- A small aircraft of 6.2 kg stands on four of these, each under a frame bolt.
- Datum: the underside of the frame's lowest plate, which is laminate.
- The bolt is an M3 x 16 button head, 5.7 mm across and 1.65 mm high, put in from below. Its nut ends 14.5 mm above the datum, and the bolt should just fill it.
- Other screw heads hang up to 3 mm below the datum and must not touch flat ground.
- Around the bolt the plate offers a flat seat of 13 mm diameter.
- In a 3 g landing one foot may take 180 N.
- Grit and dry weather.
- Needed: 8,000 a year.

The foot does two jobs: it is a washer for the bolt and a stud to land on. At 4 mm high it keeps the neighbouring 3 mm heads 1 mm off the ground.

The bolt's own head must not take the landing, so it sits in a recess 6.5 mm wide and 2.5 mm deep and stays 0.85 mm above the ground. The 1.5 mm left under the head is what the bolt's length allows: 16 - 14.5 mm.

The 13 mm diameter uses the whole seat. It presses on 125 mm² of laminate, against about 17 mm² under a bare head. On the ground the ring from 6.5 to 10 mm has 45 mm², so 180 N gives 4 MPa.

Aluminium 6061 is light and ample for that. The part is round throughout, so it is turned and drilled from bar. A 1.5 mm chamfer keeps the lower edge from catching.

The model, in build123d:

```python
"""Foot. A cup washer that spreads the outer bolt's load and takes the landing.

The ground is z = 0; the brief's datum, the underside of the plate, is the foot's top at z = 4.
"""

from build123d import *

FOOT_H = 4
M3_CLEAR = 3.2
FOOT_D, FOOT_CHAMFER, FOOT_RECESS_D, FOOT_RECESS_H = 13, 1.5, 6.5, 2.5
UP = (Align.CENTER, Align.CENTER, Align.MIN)

with BuildPart() as foot:
    Cylinder(FOOT_D / 2, FOOT_H, align=UP)
    chamfer(foot.edges().sort_by(Axis.Z)[0], FOOT_CHAMFER)
    Hole(M3_CLEAR / 2)
    Cylinder(FOOT_RECESS_D / 2, FOOT_RECESS_H, align=UP, mode=Mode.SUBTRACT)

result = foot.part
```
